- The rearmost board of a chest's domed lid, 1,040 mm long. It closes the dome over the back rail.
- Datum: the dome's axis, with angles measured back from the crown.
- In front: a board 75 mm wide between radii 636 and 654 mm. Its joint face is radial, at 16.8°.
- Below: the back rail supports the 636 mm surface from 23.2° to 25.3°. Its outside face leans back 4°.
- The dome is fixed at the front, so this edge moves 2.6 mm either way with the seasons. The rail must stay covered.
- Two slotted hinge straps, 3 mm thick, lie against the underside 410 mm either side of the middle, at 20.2°. Each takes a 4 × 16 mm screw.
- About 500 N reaches this edge when someone sits on the lid.
- One per chest, 120 a year.

A 75 mm board would stop about 20 mm short of the rail's outside face, so this one is wider: about 94 mm over the top. One piece then reaches from the joint to the rear edge.

It is pine, moulded to the 18 mm curved section of the board in front so that the two glue flush, and then crosscut. The grain runs along the length, which puts the seasonal movement across the dome, where it is free to slide.

The rear face leans 4°, parallel to the rail, and overhangs it by 3 mm. At the driest, 2.6 mm of shrinkage still leaves the rail covered.

Each strap screw has 16 − 3 = 13 mm in the wood. The 2.6 mm pilots are drilled to that depth in a jig, and 5 mm of wood remains above them, so nothing breaks through the top.

The part in OpenSCAD (millimetres):

```openscad
/*
Hinge stave.

The origin is on the underside, halfway along, in line with the hinge screws: 636 mm from the dome's axis
and 20.2° back from the crown. x runs along the stave, y toward the rear edge and z straight out from the axis.
*/

$fn = 96;

LENGTH = 1036;
FOOT_DEPTH = 470;
HEIGHT = 584;
LEAN = 4;
WALL = 20;
INSIDE = LENGTH - 2 * WALL;
COS = cos(LEAN);
TAN = tan(LEAN);
SEAT = 3;  // the lid's end panels are let this far into its rails
PILOTS = [[1.6, 1.2], [3, 2], [4, 2.6]];  // by the size of pin or screw

// Half the depth between front and back at a height.
function inner(z) = FOOT_DEPTH / 2 + z * TAN - WALL / COS;

RAIL = 22;
RISE = 60;
STAVE_T = 18;
STAVES = 7;
LID_L = INSIDE + 2 * RAIL;
EAVE = inner(HEIGHT - RISE) + RAIL / COS;
DOME_R = (EAVE * EAVE + RISE * RISE) / (2 * RISE);
SOFFIT_R = DOME_R - STAVE_T;

// Where an arc of the dome passes a plane this far out from a rail's inside face.
function rail_angle(r, u) = LEAN + asin((inner(HEIGHT - DOME_R) * COS + u) / r);

SPRINGING = rail_angle(SOFFIT_R, SEAT);  // where the soffit passes a rail's seat
STAVE_ANGLE = 2 * SPRINGING / STAVES;
OVERHANG = 3;
IRON = 3;
HINGE_X = 410;
HINGES = [[-HINGE_X, 0], [HINGE_X, 0]];
SLOT_SCREW_L = 16;
ARC_STEPS = 32;

// A point of the stave's section, by its angle back from the line of the hinge screws.
function on_arc(r, angle) = [r * sin(angle), r * cos(angle) - SOFFIT_R];

function arc(r, from, to) =
    [for (i = [0 : ARC_STEPS]) on_arc(r, from + (to - from) * i / ARC_STEPS)];

// the back edge is cut parallel to the leaning back, and overhangs the rail
start = -STAVE_ANGLE / 2;
last_stave = SPRINGING - STAVE_ANGLE / 2;
soffit_end = rail_angle(SOFFIT_R, RAIL + OVERHANG) - last_stave;
top_end = rail_angle(DOME_R, RAIL + OVERHANG) - last_stave;

module stave() {
    rotate([90, 0, 90])
        linear_extrude(height = LID_L, center = true)
            polygon(concat(
                arc(SOFFIT_R, start, soffit_end),
                arc(DOME_R, top_end, start)
            ));
}

// hinge screw pilots, drilled up from just below the curved soffit
CLEAR = 1;

module pilots() {
    for (p = HINGES)
        translate([p[0], p[1], -CLEAR])
            cylinder(h = CLEAR + SLOT_SCREW_L - IRON, d = lookup(4, PILOTS));
}

difference() {
    stave();
    pilots();
}
```
